A circuit board in an optical module lies loose on two ledges until the lid closes. Something between board and lid should press it down near its front and rear ends, without rattling and without cracking parts.

The lid's inner face is 1.345 mm above a board of nominal thickness; boards vary by ±0.1 mm. At each end there's a clear strip on the board, 11.4 mm across the module and 1.4 mm along it. Live 10 Gb/s tracks run nearby, so it mustn't conduct, and damping stray microwaves would help. Push from the connector is taken elsewhere. Up to about 80 °C. Two per module, 100,000 a year; it must stay on the board while the lid is lowered.

Board thickness moves the gap between 1.245 and 1.445 mm, so the cushion needs enough height to stay squeezed throughout. At 1.6 mm it is pressed 10% on the thinnest board and 22% on the thickest.

Silicone keeps its spring at 80 °C. An insulating grade filled to absorb microwaves can lie beside the fast tracks, and an adhesive face holds it while the lid comes down.

The strip is 10.8 mm long and 0.8 mm wide, well inside the clear area, because rubber keeps its volume and swells sideways when the lid squeezes it. A strip of 11.2 × 1.2 × 1.7 mm would fit only until then: on the thickest board its width would grow to 1.2 × 1.7 / 1.245 = 1.64 mm on average and about 1.86 mm at mid-height, where 1.4 mm is clear, and the ends would bulge past 11.4 mm too. The smaller strip swells there to about 11.14 mm by 1.14 mm at mid-height; that leaves 0.13 mm on each side for placing it and for the extrusion's tolerance. With one rectangular section it can be extruded and cut to length, without a mould.

CAD program (OpenSCAD, mm):

```openscad
// Board cushion.

$fn = 96;

// Length and width leave room to swell when the lid squeezes the strip
CUSHION_L = 10.8;
CUSHION_W = 0.8;
CUSHION_H = 1.6;

module board_cushion() {
    translate([-CUSHION_L / 2, -CUSHION_W / 2, 0])
        cube([CUSHION_L, CUSHION_W, CUSHION_H]);
}

board_cushion();
```
